- Tube of a throw-away cartridge that holds ion-exchange resin in a water purifier. At least 0.8 L of resin must fit between its ends.
- Water stands in it for days at 1.5 bar, 5 to 40 °C, and must pick up nothing. Proof pressure is 4.5 bar.
- Each end is closed for good by a polypropylene cap with an inner cone of 15° a side; the shell enters it 4 mm deep before the two touch, and the spin weld drives it 1.2 mm farther.
- In each cap lies a porous disc, 72.3 mm across, which the shell's end must keep in place.
- Two spring clips, 20 mm wide, grip the shell; they are made for 75 mm diameter.
- With caps and elbows, which add 45.4 mm at each end before welding, the cartridge passes an opening 338 mm high.
- 2,000 for new units each year, and more as spares.

The clips fix the outside at 75 mm, and the opening allows 247 mm of length. A plain polypropylene tube, sawn to 242 mm and turned at both ends, fits that and needs no long mould core with draft. The medical grade is chosen because water stands in it for days.

A 3 mm wall leaves a 69 mm bore, which holds 0.9 L. At proof pressure the hoop stress is 0.45 x 69 / (2 x 3) = 5.2 MPa, low enough for a plastic that creeps.

Each end is turned to a 15° taper over 4 mm, to match the cap's cone for spin welding. The taper centres the parts and gives the weld about 950 mm². It brings the end down to 72.9 mm outside, where the wall is 1.9 mm. The weld's 1.2 mm of travel melts up to 1.2 x tan 15° = 0.3 mm a side, so at least 1.6 mm of wall is left inside the cap. That edge overlaps the porous disc by about 1.6 mm all round and traps it.

The part in build123d (millimetres):

```python
"""Resin shell, centred on the origin along z. Each end is turned to the weld's taper. The bored seat is for another cartridge's shell, and is left out here."""

from math import radians, tan
from build123d import *

Z = Vector(0, 0, 1)
CUT, SIDES = Mode.SUBTRACT, (-1, 1)
RESIN_D = 75
RESIN_L = 242
SHELL_T = 3
WELD_TAPER = tan(radians(15))
WELD_L = 4
BUNDLE_SEAT = 45
BUNDLE_DEPTH = 12
BUNDLE_LEAD = (0.7, 2)


def at(point, way=Z, x=None):
    """The place at a point whose z axis points that way."""
    return Plane(point, x_dir=x, z_dir=way).location


def turned(*profile):
    """A profile of (diameter, z) corners, revolved about z."""
    with BuildPart() as part:
        with BuildSketch(Plane.XZ):
            Polygon([(d / 2, z) for d, z in profile], align=None)
        revolve(axis=Axis.Z)
    return part.part


d = RESIN_D
length = RESIN_L
bored = False

flare, lead = BUNDLE_LEAD
with BuildPart() as shell:
    Cylinder(d / 2, length)
    Hole(d / 2 - SHELL_T)
    with Locations([at(Z * (s * length / 2), Z * -s) for s in SIDES]):
        add(turned((d - 2 * WELD_TAPER * WELD_L, 0), (d, 0), (d, WELD_L)), mode=CUT)
        if bored:
            add(turned((0, 0), (BUNDLE_SEAT + 2 * flare, 0), (BUNDLE_SEAT, lead), (BUNDLE_SEAT, BUNDLE_DEPTH), (0, BUNDLE_DEPTH)), mode=CUT)

result = shell.part
```
